This part joins a drone's left boom to its tailplane above and a landing leg below, and carries the rudder.

Datum: the boom joint's face, on the boom's axis; x aft, z up.
- Boom: a 32 mm spigot reaches x 48, with a 4 mm upright pin, 35 mm long, at x 40. A collar needs the room up to x 7.
- Leg: top at z -33, x 99 to 269, 17 mm thick, on an 8 mm carbon rod at x 119 that reaches up to z 16; a 6.2 mm hole in its top, 8 mm deep at x 199, takes a locating peg.
- Tailplane: seat at z 193, leading edge x 217, 30 mm inboard; 4 mm dowels 36 and 100 mm behind that edge, a 10 mm connector at 62, a 200 N latch outboard.
- Rudder: 2 mm hinge wire, inserted from above, 130 mm behind the leading edge; swept 29°, leaning in 9°.
- Servo: 30 × 28 × 10 mm, its shaft parallel to the hinge and 48 mm ahead, square to it; removable with its cover, 54 × 50 × 1.5 mm, which is centred at z 138 and held by four 2.2 mm screws, 46 × 42 mm apart.
- Hard landing: 250 N up at x 122.
- Outdoors; 120 a year.

Boom, leg, tailplane, rudder and servo all meet here at different angles. Sintering in PA12 makes them one hollow piece with no tool and no joints to line up; it is then filled and painted.

A cone 38 mm across takes the spigot. Two grooves, open at the front, let its cross pin slide in and key the fin upright. The leg's 250 N acts 74 mm behind the spigot's end, giving 18.5 N m. On a ring of 38/32 mm (2,680 mm³) that is 7 MPa, low for nylon, so the 3 mm wall is kept as far as the carbon rods.

Above, the fin is 18 mm thick with a 175 mm chord, rudder included, and walls of only 0.9 mm. An 8 mm carbon rod 26 mm behind the leading edge stiffens it.

The servo's opening is on the inboard face, with a thickened rim for the cover's screws. At the top a cap reaches aft over the rudder and holds the upper hinge bush. Bosses in the hollow back the dowels, the connector and the latch.

The part in CadQuery (millimetres):

```python
"""Left fin, drawn as the right one and mirrored. The brief's datum lies at x 771, y 0, z 279 here."""

import math
import cadquery as cq

FIT = 0.1  # glue line
PILOT = 1.7  # hole for a 2.2 tapping screw
EDGE = 0.5  # half the trailing edge's thickness
WIRE_BORE = 2.3
HINGE_BUSH, HINGE_BUSH_L = (3, 2.04), 3  # bonded in line on a waxed wire: with the linkage they leave a surface 0.6 degrees of play
BUSH_SEAT = HINGE_BUSH[0] + FIT
BOOM_Z = 279
JOINT_X = 771
SPIGOT_D = 32
NECK_L = 48
NECK_PIN = (4, 35)
NECK_PIN_AT = 40
ROUND_D = 10
ROUND_KEY = (1.9, 6)
CONE_ROWS = [(779, 19, 260, 298), (880, 19, 260, 298), (950, 16, 263, 295), (1010, 10, 268, 288), (1056, 4, 273, 282)]  # x, half width, bottom, top
LEG_Z = 246
HIP_ROWS = [(LEG_Z + FIT, 870, 170, 17), (254, 867, 177, 17), (260, 860, 187, 17), (266, 846, 203, 17), (278, 846, 207, 15)]
FIN_Z, FIN_TOP = 280, 472
FIN_X, FIN_CHORD, TAIL_THICK = 882, 175, 18
FIN_SWEEP, FIN_LEAN = 29, 9
FIN_FILLET = [(292, 26), (300, 12), (308, 4), (320, 0)]  # z, how far the root fillet runs ahead of the leading edge
RUDDER_AT, FIN_FIXED, FIN_CAP, RUDDER_Z = 130, 123.5, 136, (290, 464)  # behind the fin's leading edge; bottom and top
FIN_ROD, LEG_ROD_X, LEG_ROD_Z, FIN_ROD_AT, FIN_ROD_Z = (8, 6), 890, (38, 295), 26, (276, 458)
FIN_PINS, FIN_PLUG_AT = (36, 100), 62  # behind the leading edge
RUDDER_SERVO_Z, TAIL_LINK, TAIL_SERVO_Z = 392, 48, -2.7  # the servos lie TAIL_LINK ahead of their hinges
SHELL = 0.9  # wall of the sintered fin
COVER, COVER_X, COVER_T, COVER_SCREWS, BAY_DEPTH = (54, 50, 5), -7, 1.5, (46, 42), 6
SERVO = (30, 28, 10)
LATCH_HOLES = [(-15, -8), (-15, 8)]
ROUND_SOCKET_L = 10


def row_at(rows, x):
    """The row at x, on curves that pass through the given rows and never overshoot them."""
    k = min(max(sum(r[0] <= x for r in rows) - 1, 0), len(rows) - 2)
    rate = lambda i, c: (rows[i + 1][c] - rows[i][c]) / (rows[i + 1][0] - rows[i][0])

    def slope(i, c):
        p, q = rate(max(i - 1, 0), c), rate(min(i, len(rows) - 2), c)
        return 2 * p * q / (p + q) if p * q > 0 else 0

    h = rows[k + 1][0] - rows[k][0]
    t = (x - rows[k][0]) / h
    return [(1 + 2 * t) * (1 - t) ** 2 * rows[k][c] + t * (1 - t) ** 2 * h * slope(k, c) + t * t * (3 - 2 * t) * rows[k + 1][c] + t * t * (t - 1) * h * slope(k + 1, c)
            for c in range(1, len(rows[0]))]


def hull_point(rows, mid, x, turn):
    """A point of a hull's right side; turn runs from -90 at the keel to 90 degrees at the crown."""
    half, low, high = row_at(rows, x)
    depth = high - mid if turn > 0 else mid - low
    return cq.Vector(x, half * math.cos(math.radians(turn)), mid + depth * math.sin(math.radians(turn)))


def hull_ring(rows, mid, x, wall):
    """The section at x of the surface that lies wall inside the hull."""
    spot = lambda dx, turn: hull_point(rows, mid, x + dx, turn)
    halves = []
    for up in (1, -1):
        half = []
        for turn in (up * a for a in (0.02, 10, 20, 29, 37, 45, 53, 61, 70, 80, 90)):
            along, around = spot(0.01, turn) - spot(-0.01, turn), spot(0, turn + 0.01) - spot(0, turn - 0.01)
            p = spot(0, turn) + along.cross(around).normalized() * wall
            half.append(p + along * ((x - p.x) / along.x))
        halves.append(half)
    edges = []
    for half in halves:
        half[0] = cq.Vector(x, halves[0][0].y, mid)
        edges.append(cq.Edge.makeSpline(half + [cq.Vector(p.x, -p.y, p.z) for p in half[-2::-1]], parameters=list(range(21))))
    return cq.Wire.assembleEdges(edges)


def hull(rows, mid, start, end, wall=0, step=24):
    """A smooth solid along x through the rows, from start to end, with its sections closer together where it turns quickly."""
    xs = [start + (end - start) * (k / 400) ** 2 for k in range(401)]
    sizes = [row_at(rows, x) for x in xs]
    run = [0]
    for x0, x1, a, b in zip(xs, xs[1:], sizes, sizes[1:]):
        run.append(run[-1] + math.hypot(x1 - x0, 2.5 * max(abs(q - p) for p, q in zip(a, b))))
    count = max(round(run[-1] / step), 3)
    stations = [start]
    for k in range(1, count + 1):
        stations.append(xs[min(sum(r <= run[-1] * k / count for r in run), 400)])
    return cq.Solid.makeLoft([hull_ring(rows, mid, x, wall) for x in stations])


def foil(chord, thick, side, wall=0, end=1):
    """Points along one side of a NACA four-digit section, from the nose to end, wall inside it."""
    def spot(s):
        u = s * s
        half = 5 * thick * (0.2969 * s - 0.126 * u - 0.3516 * u ** 2 + 0.2843 * u ** 3 - 0.1036 * u ** 4) + EDGE * u
        return u * chord, side * half
    points = []
    for k in range(17):
        s = math.sqrt(end) * (k / 16) ** 1.2
        (x, z), (x0, z0), (x1, z1) = spot(s), spot(s - 1e-5), spot(s + 1e-5)
        step = side * wall / math.hypot(x1 - x0, z1 - z0)
        points.append((x + (z1 - z0) * step, z - (x1 - x0) * step))
    return points


def foil_wire(origin, nose, chord, thick, wall, until):
    """A level section at an origin, with its nose at x = nose, cut off square at x = until."""
    end = (until - nose) / chord
    curves = [[cq.Vector(nose + x, y, 0) for x, y in foil(chord, thick, side, wall, end)] for side in (1, -1)]
    for curve in curves:
        curve[-1] = cq.Vector(nose + chord * end, curve[-1].y, 0)
    edges = [cq.Edge.makeSpline(curve, parameters=list(range(17))) for curve in curves]
    edges.append(cq.Edge.makeLine(curves[0][-1], curves[1][-1]))
    return cq.Wire.assembleEdges(edges).moved(cq.Location(origin))


def blade(rows, wall=0):
    """An upright fin through rows (z, leading edge, chord, thickness); with wall, the room in it."""
    return cq.Solid.makeLoft([foil_wire(cq.Vector(0, 0, z), nose, chord, thick, wall, nose + chord * (1 - 2.6 * wall / thick)) for z, nose, chord, thick in rows], True)


def fin_nose(z):
    """The right fin's leading edge at that height, from the boom's middle plane."""
    return cq.Vector(FIN_X + (z - FIN_Z) * math.tan(math.radians(FIN_SWEEP)), -(z - FIN_Z) * math.tan(math.radians(FIN_LEAN)), z)


def fin(low, high, wall=0, until=FIN_FIXED):
    """The right fin's fixed part between two heights, with its root fillet; with wall, the room in it."""
    rows = [(z, ahead * (1 - wall / 8)) for z, ahead in ((low, FIN_FILLET[0][1]), *FIN_FILLET, (high, 0))]
    return cq.Solid.makeLoft([foil_wire(fin_nose(z), -ahead, FIN_CHORD + ahead, TAIL_THICK, wall, until) for z, ahead in rows], True)


def block(x0, x1, y0, y1, z0, z1):
    """A block between its faces."""
    return cq.Solid.makeBox(x1 - x0, y1 - y0, z1 - z0, cq.Vector(x0, y0, z0))


def rod(d, start, end):
    """A round bar, or a bore, from one point to another."""
    way = cq.Vector(end) - cq.Vector(start)
    return cq.Solid.makeCylinder(d / 2, way.Length, cq.Vector(start), way)


def opening(x, y, length, width, radius, low, high, gap=0):
    """An upright prism with round corners, gap larger all round."""
    return (
        cq.Workplane("XY", origin=(x, y, low))
        .rect(length + 2 * gap, width + 2 * gap)
        .extrude(high - low)
        .edges("|Z")
        .fillet(radius + gap)
    )


def keyed_seat(place, depth):
    """The seat of a round connector, from its face to that depth along z: a bore with a keyway toward x."""
    return (
        cq.Workplane(obj=rod(ROUND_D + 2 * FIT, (0, 0, 0), (0, 0, depth)))
        .union(block(0, ROUND_KEY[1] + FIT, -ROUND_KEY[0] / 2 - FIT / 2, ROUND_KEY[0] / 2 + FIT / 2, *sorted((0, depth))))
        .translate(place)
    )


def fin_point(behind, z):
    return fin_nose(z) + cq.Vector(behind, 0, 0)


LEAN = math.radians(FIN_LEAN)
FIN_UP, FIN_OUT = (fin_nose(FIN_TOP) - fin_nose(FIN_Z)).normalized(), cq.Vector(0, math.cos(LEAN), math.sin(LEAN))
RUDDER_PLANE = cq.Plane(fin_point(RUDDER_AT, RUDDER_SERVO_Z), FIN_OUT.cross(FIN_UP), FIN_OUT)  # y runs down the hinge
RUDDER_BAY = cq.Location(RUDDER_PLANE) * cq.Location(cq.Vector(-TAIL_LINK, 0, TAIL_SERVO_Z))
FIN_LATCH = cq.Location(cq.Plane(fin_point(FIN_PLUG_AT, FIN_TOP) + FIN_OUT * 10.5, cq.Vector(0, -math.sin(LEAN), math.cos(LEAN)), FIN_OUT))
COVER_Z = -SERVO[2] / 2 - COVER_T
RUDDER_WIRE = 220


def servo_frame():
    low, high = COVER_Z + COVER_T, COVER_Z + COVER_T + BAY_DEPTH
    screws = cq.Workplane("XY", origin=(COVER_X, 0, low)).rarray(*COVER_SCREWS, 2, 2)
    return (
        opening(COVER_X, 0, *COVER, low, high)
        .cut(opening(COVER_X, 0, COVER[0] - 6, COVER[1] - 6, 2, low, high))
        .union(screws.circle(3).extrude(BAY_DEPTH))
        .cut(cq.Workplane("XY", origin=(COVER_X, 0, low)).rarray(*COVER_SCREWS, 2, 2).circle(PILOT / 2).extrude(BAY_DEPTH))
    )


RUDDER_WIRE_TOP = fin_point(RUDDER_AT, FIN_TOP - 0.6)  # the tailplane shuts it in
FIN_BUSHES = (2.5, 214)


def down_hinge(distance):
    return RUDDER_WIRE_TOP - FIN_UP * distance


def make_right_fin():
    top = fin_nose(FIN_TOP)
    tail = (
        cq.Workplane(obj=hull(CONE_ROWS, BOOM_Z, CONE_ROWS[0][0], CONE_ROWS[-1][0]))
        .union(blade(HIP_ROWS))
        .union(fin(FIN_Z + 1, FIN_TOP))
        .union(block(top.x + FIN_FIXED - 8, top.x + FIN_CAP, top.y - 3.6, top.y + 3.6, RUDDER_Z[1] + 1.5, FIN_TOP))
    )

    # the hollow, less the webs and bosses that stay in it
    hollow = (
        cq.Workplane(obj=rod(SPIGOT_D, (JOINT_X + NECK_L, 0, BOOM_Z), (LEG_ROD_X + 16, 0, BOOM_Z)))  # the cone keeps a wall of 3 as far as the spars
        .union(hull(CONE_ROWS, BOOM_Z, LEG_ROD_X + 15, 1000, SHELL + 0.2))
        .union(fin(FIN_Z + 4, FIN_TOP - 3, SHELL, FIN_FIXED - 1.5))
        .union(blade([(z, *HIP_ROWS[0][1:]) for z in (LEG_Z + 2, 270)], SHELL + 0.2))
        .cut(block(LEG_ROD_X - 6, LEG_ROD_X + 34, -5.5, 5.5, LEG_Z, LEG_ROD_Z[1] + 3))
        .cut(rod(FIN_ROD[0] + 3, fin_point(FIN_ROD_AT, FIN_ROD_Z[1] - 14), fin_point(FIN_ROD_AT, FIN_TOP + 5)))
    )
    for behind, d in (*((at, 8) for at in FIN_PINS), (FIN_PLUG_AT + 0.5, 14)):
        hollow = hollow.cut(rod(d, fin_point(behind, FIN_TOP) - cq.Vector(0, 0, 14), fin_point(behind, FIN_TOP)))
    tail = tail.cut(hollow)

    bay = (
        opening(COVER_X, 0, *COVER, COVER_Z - 4, COVER_Z + COVER_T + BAY_DEPTH, -1.5)
        .union(opening(COVER_X, 0, *COVER, COVER_Z - 4, COVER_Z + COVER_T, 0.2))
    )
    tail = tail.cut(bay.val().moved(RUDDER_BAY))
    rim = (
        opening(COVER_X, 0, *COVER, COVER_Z + 0.6, COVER_Z + COVER_T + 2.5, 1.2)
        .cut(opening(COVER_X, 0, *COVER, COVER_Z, COVER_Z + COVER_T, 0.2))
        .cut(opening(COVER_X, 0, *COVER, COVER_Z, 5, -1))
        .union(servo_frame())
    )
    tail = tail.union(rim.val().moved(RUDDER_BAY))

    pad = opening(-15, 0, 26, 24, 3, -5, 0)
    for x, y in LATCH_HOLES:
        pad = pad.union(rod(5, (x, y, -7), (x, y, 0)))
    tail = tail.union(pad.val().moved(FIN_LATCH))
    for x, y in LATCH_HOLES:
        tail = tail.cut(rod(PILOT, (x, y, -7), (x, y, 0)).moved(FIN_LATCH))

    half, reach = NECK_PIN[0] / 2 + FIT / 2, NECK_PIN[1] / 2 + FIT  # the grooves for the spigot's pin
    tail = (
        tail.cut(rod(SPIGOT_D + 2 * FIT, (CONE_ROWS[0][0], 0, BOOM_Z), (JOINT_X + NECK_L + 1, 0, BOOM_Z)))
        .cut(block(CONE_ROWS[0][0], JOINT_X + NECK_PIN_AT + half, -half, half, BOOM_Z - reach, BOOM_Z + reach))
        .cut(rod(FIN_ROD[0] + 2 * FIT, (LEG_ROD_X, 0, LEG_Z), (LEG_ROD_X, 0, LEG_ROD_Z[1] + 0.5)))
        .cut(rod(FIN_ROD[0] + 2 * FIT, fin_point(FIN_ROD_AT, FIN_ROD_Z[0]), fin_point(FIN_ROD_AT, FIN_TOP + 5)))
        .union(rod(6, (LEG_ROD_X + 80, 0, LEG_Z - 5), (LEG_ROD_X + 80, 0, LEG_Z + 2)))
        .cut(rod(WIRE_BORE, down_hinge(-4), down_hinge(RUDDER_WIRE)))
    )
    for at in FIN_BUSHES:
        tail = tail.cut(rod(BUSH_SEAT, down_hinge(at - 6), down_hinge(at + HINGE_BUSH_L)))
    for behind in FIN_PINS:
        tail = tail.cut(rod(4.2, fin_point(behind, FIN_TOP) - cq.Vector(0, 0, 11), fin_point(behind, FIN_TOP)))
    plug = fin_point(FIN_PLUG_AT, FIN_TOP)
    return tail.cut(keyed_seat(plug, -ROUND_SOCKET_L)).cut(rod(7, plug - cq.Vector(0, 0, 15), plug))


result = make_right_fin().mirror("XZ")
```
